Behind a 1.5 kg safety scanner on a mobile robot goes a carrier that joins the scanner's two side brackets to the body. Heights are from the lower of two M6 screws that hold the carrier; the upper one is 50 mm above it, both on the centre line. Each bracket bolts to the front with two M5 screws, 65 mm to either side, at −5 and +15 mm. Between the body and the scanner's back there is 8 mm, and nothing may touch the scanner. Its plugs need everything below −22 mm, and the carrier should not show above the scanner's top at +80 mm. The scanner's weight acts 66 mm out from the body. Make 100 a year, for indoor use.

In an 8 mm gap only a flat plate will do. I cut it by laser from 5 mm S235, which leaves 3 mm to the scanner, and zinc plate it.

Screw heads would fill that gap, so the M6 holes are countersunk; below the cone 1.6 mm of straight hole remains. Nuts behind the plate would be hard to hold once it is on the body, so the M5 threads are cut in the plate itself. At 5 mm they have six turns.

The outline follows the screws. The lower part is 144 mm wide and 38 mm high, for the brackets. Above it the plate narrows to 52 mm at its top, where it has only the upper screw to hold. It runs from −14 to +66 mm, clear of the plugs and below the scanner's top.

The weight gives 1.5 × 9.81 × 0.066 = 1.0 N m, so the upper M6 screw is pulled with about 20 N.

CAD program (FreeCAD, mm):

```python
"""Scanner plate. z = 0 is its lower edge, 14 mm below the lower M6 screw; x = 0 is its face on the body, and x points to the scanner."""

import FreeCAD as App
import Part
from FreeCAD import Vector

CLEAR = {2: 2.4, 2.5: 2.9, 3: 3.4, 4: 4.5, 5: 5.5, 6: 6.6, 8: 9}
SINK = 2.24  # ISO 10642: head over thread diameter
SCANNER_W = 104
BACK_PLATE_T = 5
BRACKET_EAR = 20
BRACKET_SIDE, BACK_PLATE_TOP = [(0, 0), (80, 0), (80, 11), (25, 38), (0, 38)], (26, 80)
BACK_PLATE_SCREWS = (14, 64)
EAR_SCREWS = [(13, 9), (13, 29)]
INWARD = Vector(-1, 0, 0)


def drilled(places, d, depth):
    return [Part.makeCylinder(d / 2, depth, p, INWARD) for p in places]


def countersunk(places, m, depth):
    heads = [Part.makeCone(SINK * m / 2, 0, SINK * m / 2, p, INWARD) for p in places]
    return drilled(places, CLEAR[m], depth) + heads


SIDES = (-1, 1)  # along y, one for each bracket


def back_plate_screws(x):
    return [Vector(x, 0, z) for z in BACK_PLATE_SCREWS]


def ear_screws(x):
    return [Vector(x, side * (SCANNER_W / 2 + y), z) for side in SIDES for y, z in EAR_SCREWS]


ear = BRACKET_SIDE[-1][1]
half = [(SCANNER_W / 2 + BRACKET_EAR, 0), (SCANNER_W / 2 + BRACKET_EAR, ear), (SCANNER_W / 2, ear), BACK_PLATE_TOP]
outline = [Vector(0, y, z) for y, z in half + [(-y, z) for y, z in half[::-1]]]
plate = Part.Face(Part.makePolygon(outline + outline[:1])).extrude(Vector(BACK_PLATE_T, 0, 0))
corners = [e for e in plate.Edges if abs(e.CenterOfMass.x - BACK_PLATE_T / 2) < 0.01]
plate = plate.makeFillet(4, corners)
for tool in countersunk(back_plate_screws(BACK_PLATE_T), 6, BACK_PLATE_T):
    plate = plate.cut(tool)
for tool in drilled(ear_screws(BACK_PLATE_T), 5, BACK_PLATE_T):
    plate = plate.cut(tool)

result = plate
Part.show(result)
```
